- Joins an air gripper to a force sensor at the end of a robot arm.
- Datum: the sensor's front face, Ø88. Recess Ø31.5, 4 mm deep; four M5 threads, 9 mm deep, on a 68 mm circle, the first at 20° from X.
- Gripper: body Ø56 with a flat back; three M4 threads, 9 mm deep, on a 42 mm circle at 60°, 180° and 300°. Two air fittings, Ø9, stand out at 90° to 39 mm from the axis, 12 and 27 mm from its back.
- The gripper is screwed on first, at the bench. The pair then goes onto the sensor, with the gripper in the way of any screw inside Ø56.
- Loads: 120 N in any direction, 20 N m of bending.
- It counts against the robot's payload.
- Stays within the sensor's diameter.
- 500 a year.

The two screw circles decide the layout. The gripper's screws enter from the back, where the sensor later covers them, so their heads sink 5 mm into counterbores. The sensor's screws enter from the front. On their 68 mm circle the M5 heads lie just outside the gripper's Ø56, so a key reaches them. The air fittings overhang that circle at 90°, but the nearest screw, at 110°, lies 11.6 mm to their side. The gripper mustn't go on with its fittings at 210°, where they would cover the screw at 200°.

Both neighbours are centred by round fits. A spigot of Ø31.46, 3 mm long, enters the sensor's recess without touching its floor. A recess of Ø56, 2 mm deep, takes the gripper's back.

The plate is 14 mm thick. That leaves 7 mm under the M4 heads and 8 mm under the M5 heads. At 20 N m a sensor screw sees roughly 20 / 0.068 ≈ 294 N. A gripper screw, one of three on the smaller circle, sees more: 4 × 20 / (3 × 0.042) ≈ 635 N. An M4 of class 8.8 bears about 5 kN, so strength isn't the limit.

I use 6061-T6 for its low mass, turned to Ø80 and then drilled. A 16 mm hole through the middle saves a little more.

The model, in build123d:

```python
"""Gripper plate."""

import math
from typing import NamedTuple
from build123d import *

PITCH = {3: 0.5, 4: 0.7, 5: 0.8, 6: 1, 8: 1.25, 10: 1.5, 12: 1.75, 25: 1.5}
CLEAR = {3: 3.4, 4: 4.5, 5: 5.5, 6: 6.6, 8: 9, 10: 11}
COUNTERBORE = {3: 6.5, 4: 8, 5: 10, 6: 11, 8: 15}
PORT_PITCH, PORT_THREAD = 1, 10  # pitch and length of a port's thread; this plate has no port


class Holes(NamedTuple):
    """Like holes in one face. out points away from the metal; a counterbore is (diameter, depth)."""
    spots: list
    out: Vector
    d: float
    depth: float
    kind: str = "drill"  # or "tap", "tap through", "ream", "sink", "port"
    counterbore: tuple = (0, 0)


def on_z(z, x=0, y=0, way=1):
    return Plane((x, y, z), (1, 0, 0), (0, 0, way))


def polar(r, angle):
    return r * math.cos(math.radians(angle)), r * math.sin(math.radians(angle))


def ring(pcd, n, start=None):
    """Places on a bolt circle; without a start they straddle the axes."""
    return [polar(pcd / 2, (180 / n if start is None else start) + 360 * k / n) for k in range(n)]


def holes(face, places, *sizes, **more):
    return Holes([face.from_local_coords(tuple(p)) for p in places], face.z_dir, *sizes, **more)


PLATE_T = 14
SENSOR_PCD = 68
GRIPPER_PCD = 42
GRIPPER_PLATE_PROFILE = [(8, -3), (15.2, -3), (15.73, -2.5), (15.73, 0), (39.5, 0), (40, 0.5), (40, PLATE_T - 0.5), (39.5, PLATE_T), (28.5, PLATE_T), (28, PLATE_T - 0.5), (28, PLATE_T - 2), (8, PLATE_T - 2)]
GRIPPER_PLATE_HOLES = {
    "sensor": holes(on_z(PLATE_T), ring(SENSOR_PCD, 4, 20), CLEAR[5], PLATE_T, counterbore=(COUNTERBORE[5], 6)),
    "gripper": holes(on_z(0, way=-1), ring(GRIPPER_PCD, 3, 60), CLEAR[4], PLATE_T - 2, counterbore=(COUNTERBORE[4], 5))}


def turned(profile, axis=Plane.XY, mode=Mode.ADD):
    """Revolves a closed run of (radius, height) about the normal of axis; a third number rounds its corner."""
    add(revolved(profile, axis), mode=mode)


def revolved(profile, axis=Plane.XY):
    corners = [axis.from_local_coords((r, 0, h)) for r, h, *_ in profile]
    half = Face(Wire.make_polygon(corners))
    for corner, (_, _, *radii) in zip(corners, profile):
        for radius in radii:
            half = half.fillet_2d(radius, half.vertices().sort_by_distance(corner)[:1])
    return Solid.revolve(half, 360, Axis(axis.origin, axis.z_dir))


def pilot_depth(h):
    return h.depth + 2.5 * PITCH[h.d]


def drill(*sets):
    tools = []
    for h in sets:
        r, (wide, deep) = h.d / 2, h.counterbore
        thread, end, pitch = (deep + PORT_THREAD, h.depth, PORT_PITCH) if h.kind == "port" else (h.depth, pilot_depth(h), PITCH[h.d]) if h.kind == "tap" else (0, 0, 0)
        floor = [(r, -thread), (r - pitch / 2, -thread), (r - pitch / 2, -end), (0, -end)] if pitch else [(r, -h.depth), (0, -h.depth)]
        mouth = [(wide / 2, 4), (wide / 2, -deep), (r, -deep - (wide / 2 - r) * (h.kind == "sink"))] if wide else [(r, 0)]
        tools += [revolved([(0, mouth[0][1]), *mouth, *floor], Plane(p, z_dir=h.out)) for p in h.spots]
    add(tools, mode=Mode.SUBTRACT)


def drilled(profile, *sets):
    with BuildPart() as piece:
        turned(profile)
        drill(*sets)
    return piece.part


result = drilled(GRIPPER_PLATE_PROFILE, *GRIPPER_PLATE_HOLES.values())
```
